- Closes the lower arm's knuckle in a hinged binocular head and carries the upper arm, which turns on its top face.
- Datum: hinge axis, angles from the lower arm's eye.
- Lower arm: knuckle 24.5 mm in radius, with tapped M2 holes at 21 mm radius, ±125°.
- Upper arm's hinge shaft: M27 x 0.75, 4.8 mm long from the top face. It may not stick out below. Light passes through its middle.
- A 2.5 x 6 mm stop pin stands 1.4 mm above the top face, at 21 mm radius, 70°.
- The upper arm sweeps directly over the face, anywhere from -162° to -92°. A user may lift it with 20 N, 38 mm from the axis.
- Outside visible, wiped with ethanol. 3,000 a year.

Start with the lift. 20 N at 38 mm tips the cover about its far rim: 20 x 62.5 mm = 1,250 N mm. Even if the screw on the loaded side took it all, at 42 mm or so, it would see about 30 N, which an M2 carries easily. Two screws are enough.

Their heads must not touch the arm passing above, so they are countersunk, with the sinks 0.2 mm wider than the heads so that these lie below the face.

The disc is 5 mm thick. That hides the 4.8 mm thread and grips the stop pin over 4.6 mm in a reamed 2.48 mm hole. Its rim follows the knuckle at 24.5 mm radius.

It is turned from 6061 tube, threaded M27 x 0.75 in the middle, then drilled, and its rim is painted to match the arms. Both faces, the thread and the holes are masked: paint would bind the shaft's thread and the stop pin, and rub off where the upper arm turns.

The part in build123d (millimetres):

```python
"""Knuckle cover."""

import math
from build123d import *

def sin(angle):
    return math.sin(math.radians(angle))


def cos(angle):
    return math.cos(math.radians(angle))


def polar(radius, angle):
    return radius * cos(angle), radius * sin(angle)


DOWN = (0, 0, -1)
COARSE = {2: 0.4, 3: 0.5, 4: 0.7, 5: 0.8, 6: 1}  # ISO pitches
SINK = 2.24  # ISO 10642 head, in screw diameters
TIGHT = 0.02  # holes for dowel pins are reamed so much under size


def hole(at, along, d, depth, tap=0, sink=0, ream=False):
    """A drilled hole: depth at full size, the length that is tapped, the countersink's diameter."""
    return dict(at=tuple(at), along=tuple(along), d=d, depth=depth, tap=tap, sink=sink, ream=ream)


KNUCKLE_R = 24.5
COVER_T = 5
SHAFT_THREAD = 27
PIN_D, PIN_R, COVER_PIN = 2.5, 21, 70  # stop pins
KNUCKLE_SCREW_ANGLE = 125
KNUCKLE_SCREWS = [polar(21, side * KNUCKLE_SCREW_ANGLE) for side in (-1, 1)]


def turned(profile):
    with BuildPart() as part:
        with BuildSketch(Plane.XZ):
            Polygon(*profile, align=None)
        revolve(axis=Axis.Z)
    return part.part


def drills(holes):
    """What the holes take away."""
    cutters = []
    for h in holes:
        r = h["d"] / 2
        core = r - COARSE[h["d"]] / 2 if h["tap"] else r
        mouth = [(h["sink"] / 2 + 1, -1), (r, h["sink"] / 2 - r)] if h["sink"] else [(r, -1)]
        threaded = [(r, h["tap"]), (core, h["tap"])] if h["tap"] else []
        cutters.append(Plane(h["at"], z_dir=h["along"]) * turned([(0, -1), *mouth, *threaded, (core, h["depth"]), (0, h["depth"] + 0.6 * core)]))
    return cutters


KNUCKLE_COVER = [(SHAFT_THREAD / 2, 0), (KNUCKLE_R, 0), (KNUCKLE_R, COVER_T), (SHAFT_THREAD / 2, COVER_T)]
KNUCKLE_COVER_HOLES = [hole((x, y, COVER_T), DOWN, 2.4, 6, sink=2 * SINK + 0.2) for x, y in KNUCKLE_SCREWS] + [hole((*polar(PIN_R, COVER_PIN), COVER_T), DOWN, PIN_D - TIGHT, 7, ream=True)]

with BuildPart() as cover:
    add(turned(KNUCKLE_COVER))
    add(drills(KNUCKLE_COVER_HOLES), mode=Mode.SUBTRACT)

result = cover.part
```
